A small depth camera in a delivery robot looks forward and up, to find table tops. This part holds it on the deck.
- Camera: 44 wide, 17 high, 11 mm deep, 25 g. Its back has two M3 threads, 30 mm apart at mid height, and a lead in the middle.
- The lens sits 16.5 mm above the deck and looks 30 degrees upward.
- The deck has two M3 threads, 30 mm apart, centred on the camera and 14 mm ahead of the lens.
- A lidar scans 30 mm above the deck; the part stays below 26 mm.
- All screws go in from above or behind. The lead carries a plug when it is fitted.
- Stray reflections near the lenses are unwelcome.
- One per robot, 500 a year.

One bend is enough: a level foot and a plate that leans back 30 degrees, flat against the camera's back. It is laser cut from 1.5 mm S235, which is ample for 25 g, then tumbled and powder coated black against reflections.

The foot points forward, toward the deck's threads. They lie about 10 mm ahead of the camera's foremost edge, so a driver comes straight down on the screws with the camera in place.

The plate ends 17 mm above the deck, well under the lidar's plane. Two 3.4 mm holes, 30 mm apart, take the camera's screws from behind. Between them a notch 7 mm wide is open at the top, so the lead drops in sideways and its plug need not pass a hole. The bracket is as wide as the camera, 44 mm, which leaves 7 mm of sheet outside each hole's centre.

The part in CadQuery (millimetres):

```python
"""Upward camera bracket, at its height and depth in the robot: z = 0 is the floor under the wheels, the deck's top is z = 146, and -y is ahead.
The lens lies at y = -212, z = 162.5; x = 0 is the camera's middle."""

from math import cos, radians, sin, tan
import cadquery as cq

SIDES = (1, -1)
PLATE_T = 3
DECK_Z = 143
DECK_TOP = DECK_Z + PLATE_T
THIN_T = 1.5
CAMERA_SIZE = (44, 17, 11)
CAMERA_PITCH = 30
CAMERA_FOOT_YS = (-165, -226)
CAMERA_LENSES = ((-216, 189, -32), (-212, 162.5, 30))
CLEAR = {3: 3.4, 4: 4.5, 5: 5.5, 6: 6.6}  # ISO 273 medium
RIGHT = (1, 0, 0)


def sensor_back(y, z, tilt, deep):
    """The back of a sensor whose lens lies there and looks ahead, so many degrees upward."""
    way = cq.Vector(0, -cos(radians(tilt)), sin(radians(tilt)))
    return cq.Plane(cq.Vector(0, y, z) - way * deep, RIGHT, way)


size = CAMERA_SIZE
back = sensor_back(*CAMERA_LENSES[1], size[2])
feet = [(s * CAMERA_PITCH / 2, 0) for s in SIDES]
foot_y = CAMERA_FOOT_YS[1]

top = back.toWorldCoords((0, min(size[1] / 2, 7), 0))
z = DECK_TOP + THIN_T
heel = top.y - (top.z - z) * back.yDir.y / back.yDir.z
under = heel + THIN_T * tan(radians(90 - CAMERA_LENSES[1][2]) / 2)
behind = top - back.zDir * THIN_T

# The bent sheet, with an inner radius of one thickness
bracket = (
    cq.Workplane("YZ")
    .polyline([
        (top.y, top.z),
        (heel, z),
        (foot_y - 6, z),
        (foot_y - 6, DECK_TOP),
        (under, DECK_TOP),
        (behind.y, behind.z),
    ])
    .close()
    .extrude(size[0] / 2, both=True)
    .edges(cq.selectors.NearestToPointSelector((0, under, DECK_TOP)))
    .fillet(2 * THIN_T)
    .edges(cq.selectors.NearestToPointSelector((0, heel, z)))
    .fillet(THIN_T)
)

# Screw holes in the foot
foot_holes = (
    cq.Workplane("XY", origin=(0, foot_y, DECK_TOP))
    .pushPoints(feet)
    .circle(CLEAR[3] / 2)
    .extrude(THIN_T)
)

# Notch and screw holes behind the camera
notch = (
    cq.Workplane(back)
    .placeSketch(cq.Sketch().rect(7, 20).vertices().fillet(2).moved(cq.Location((0, 6, 0))))
    .extrude(-THIN_T)
)
camera_holes = cq.Workplane(back).pushPoints(feet).circle(CLEAR[3] / 2).extrude(-THIN_T)

result = bracket.cut(foot_holes).cut(notch).cut(camera_holes)
```
